To tilt a rail that pivots 213.5 mm away, this part is turned by hand from below and must hold the rail up, down and sideways, with at most 50 N on it while it is turned and 70 N under a squeegee. Heights are from the underside of a bracket with an M10 x 1.5 thread 24 mm deep, which stands 35 mm over the table: the rail's yoke has a T-slot, 5.1 mm wide through a 2 mm lip, then 10 mm wide and 2.5 mm high, whose roof is at 35.5 mm when level and must move from 6.5 mm lower to 14 mm higher. The part enters the bracket from below, and the yoke leans on it by up to 3.8 degrees; 200 a year.

Wheel, thread and head are one turned piece of 11SMnPb30, so nothing can work loose. At 50 N the M10 thread needs about 0.2 x 50 x 0.01 = 0.1 N m, which is easy on a 38 mm knurled wheel. One turn lifts 1.5 mm, or 0.4 degrees.

The head has to pass up through the bracket's thread, so it is 8 mm across, inside the 8.5 mm core. It is 2.1 mm thick in the 2.5 mm chamber. A 5 mm neck fits the slot's lip and holds the yoke sideways. The top is a shallow cone, 0.5 mm high with a 3 mm flat, on which the yoke can rock.

The total length is 61.5 mm. When level, the wheel's underside is 9 mm over the table, so 2.5 mm remain at the lowest setting. The 16 mm hub above the wheel meets the bracket after 14 mm of lift and forms the upper stop.

The model, in FreeCAD:

```python
"""Jack screw, upright. z = 0 is the wheel's underside, 26 mm below the bracket's underside when the rail is level."""

import math
import FreeCAD as App
import Part
from FreeCAD import Vector

PITCH = {5: 0.8, 6: 1, 8: 1.25, 10: 1.5}
JACK_WHEEL_D, JACK_WHEEL_T, JACK_HUB_D, JACK_HUB_T, JACK_L = 38, 8, 16, 4, 61.5
JACK_HEAD_D, JACK_HEAD_T, JACK_NECK_D, JACK_TIP_L = 8, 2.1, 5, 5.5  # the head passes through its nut
JACK_CROWN_D, JACK_CROWN = 3, 0.5  # the yoke rocks on it
LEAD_D = 10


def turned(*runs):
    """A section to revolve about z, from runs of (diameter, z)."""
    points = [Vector(d / 2, 0, z) for run in runs for d, z in run]
    return Part.Face(Part.makePolygon(points + points[:1]))


def thread_profile(d, shoulder, tip):
    """A male thread from its tip to the shoulder, with a chamfer and a relief."""
    way, pitch = math.copysign(1, tip - shoulder), PITCH[d]
    root, bevel = round(d - 1.5 * pitch, 1), round(1.5 * pitch, 1) / 2
    return [(root, tip), (d, tip - way * bevel), (d, shoulder + way * (1.5 * pitch + bevel)), (root, shoulder + way * 1.5 * pitch), (root, shoulder)]


JACK_TIP = [(JACK_CROWN_D, JACK_L), (JACK_HEAD_D, JACK_L - JACK_CROWN)]
JACK_NECK = [(JACK_HEAD_D, JACK_L - JACK_HEAD_T), (JACK_NECK_D, JACK_L - JACK_HEAD_T), (JACK_NECK_D, JACK_L - JACK_TIP_L)]
JACK_SHANK = [(JACK_HEAD_D, JACK_L - JACK_TIP_L), (LEAD_D, JACK_L - JACK_TIP_L - 1), *thread_profile(LEAD_D, JACK_WHEEL_T + JACK_HUB_T, JACK_L)[2:],
              (JACK_HUB_D - 1, JACK_WHEEL_T + JACK_HUB_T), (JACK_HUB_D, JACK_WHEEL_T + JACK_HUB_T - 0.5), (JACK_HUB_D, JACK_WHEEL_T), (JACK_WHEEL_D - 2, JACK_WHEEL_T), (JACK_WHEEL_D, JACK_WHEEL_T - 1)]
JACK_WHEEL = [(JACK_WHEEL_D - 2, 0), (JACK_WHEEL_D, 1)]

section = turned([(0, JACK_L)], JACK_TIP, JACK_NECK, JACK_SHANK, JACK_WHEEL[::-1], [(0, 0)])
jack = section.revolve(Vector(0, 0, 0), Vector(0, 0, 1), 360)  # the wheel is knurled

result = jack
Part.show(result)
```
